Four pillars carry the table of a reagent dispenser above its deck and hold the sheet covers round it. Design the one used at the front right and, turned half round, at the rear left: two per machine, 80 a year.

Datum is the pillar's axis at the deck. An M4 screw comes up through the deck on the axis and projects 8 mm. The table's underside is 103 mm up, and an M4 screw projects 10 mm down from it, also on the axis.

Seen at the front right, the front cover's inner face is 10 mm forward. Its M3 screws sit 5 mm right at 98 mm up and 5 mm left at 4.5 mm up. The side cover's inner face is 10 mm to the right, with M3 screws 5 mm back, at 98 and 4.5 mm up. All four project 6.5 mm inwards.

The dispenser's arm can push sideways with 60 N, or 15 N per pillar. Reagent spills are possible.

With covers on two faces and a screw in each end, a square bar needs no shaping. I saw it from 20 mm square 6061-T6, drill and tap it in a jig, then tumble it. Its faces lie directly against the covers.

The length is 103 mm, the table's height. The load hardly matters: 15 N x 103 mm on 1,333 mm³ is 1.2 MPa in the full section. The threads decide the width.

Both ends have M4 threads 11.5 mm deep on the axis. The cover screws sit only about 5 mm from the ends, so on the centreline their core holes would break into those threads. Set 5 mm to one side, the M3 threads pass the M4 ones with 1.5 mm of metal between. They are 7.5 mm deep for 6.5 mm of screw.

Because the end threads are central, the pillar can be turned half round for the opposite corner.

The model, in CadQuery:

```python
"""Right pillar."""

import cadquery as cq

PITCH = {3: 0.5, 4: 0.7}
PILLAR = 20
PILLAR_H = 103
FACE_SCREWS, SIDE_SCREWS = [(5, 98), (-5, 4.5)], [(5, 98), (5, 4.5)]  # off the pillar's middle, height


def core(m):
    return round((m - PITCH[m]) * 20) / 20


def tap(wp, m, depth):
    """A blind thread over its deeper core hole."""
    return wp.cboreHole(core(m), m, depth, depth + 3 * PITCH[m])


result = cq.Workplane("XY").box(PILLAR, PILLAR, PILLAR_H, centered=(True, True, False))

for end in (">Z", "<Z"):
    result = tap(result.faces(end).workplane(origin=(0, 0, 0)), 4, 11.5)

for side, screws in (("<Y", FACE_SCREWS), (">X", SIDE_SCREWS)):
    result = tap(result.faces(side).workplane(origin=(0, 0, 0)).pushPoints(screws), 3, 7.5)
```
